A dry transformer's core rests on two steel base channels but must be insulated from them, because it is earthed at one other point only. One support is needed on each channel.

- The channel's flat back is 133 mm wide and runs from front to rear under the core.
- The core's underside is flat, 352 mm from front to rear, and 29.4 mm above the channel.
- A rubber cushion, 4 mm thick, goes between support and core to keep hum out of the base.
- Clamps stand 190 mm in front of and behind the core's middle.
- Load: half of a core of about 1,700 kg, or 8.3 kN, for the life of the unit. The height must not creep.
- Dry room at up to 40 °C, with the core warmer than that.
- 600 pieces a year.

The support must insulate and hold its height under a lasting load. Glass-epoxy laminate does both, and a plain block can be sawn from it without tooling.

The height is 25.4: the 29.4 gap less the 4 mm cushion. The stiff block takes up most of the gap, so the rubber can stay thin and the core settles little.

At 352 long it supports the core across its full depth, so every sheet in the stack has something under it. It still ends 14 short of each clamp. The width of 100 leaves about 17 of the channel's back free on each side, so the block sits wholly on flat steel. Over that area the load is 8,300 / (100 x 352) = 0.24 MPa, very little for this laminate.

There are no holes. The block is glued to the channel and the cushion to the block, so no metal bridges the insulation.

The model, in FreeCAD:

```python
"""Yoke pad."""

import FreeCAD as App
import Part
from FreeCAD import Vector

INCH = 25.4
PACKETS = ((140, 170), (120, 270), (100, 352))  # strip width, stack over that step
YOKE_FACE, STACK = PACKETS[-1]
CLAMP_H = 6.25 * INCH
CUSHION_T = 4  # the rubber cushion keeps the core's hum out of the base
YOKE_PAD = (100, STACK, (CLAMP_H - YOKE_FACE) / 2 - CUSHION_T)


def slab(length, width, height):
    return Part.makeBox(length, width, height, Vector(-length / 2, -width / 2, 0))


result = slab(*YOKE_PAD)
Part.show(result)
```
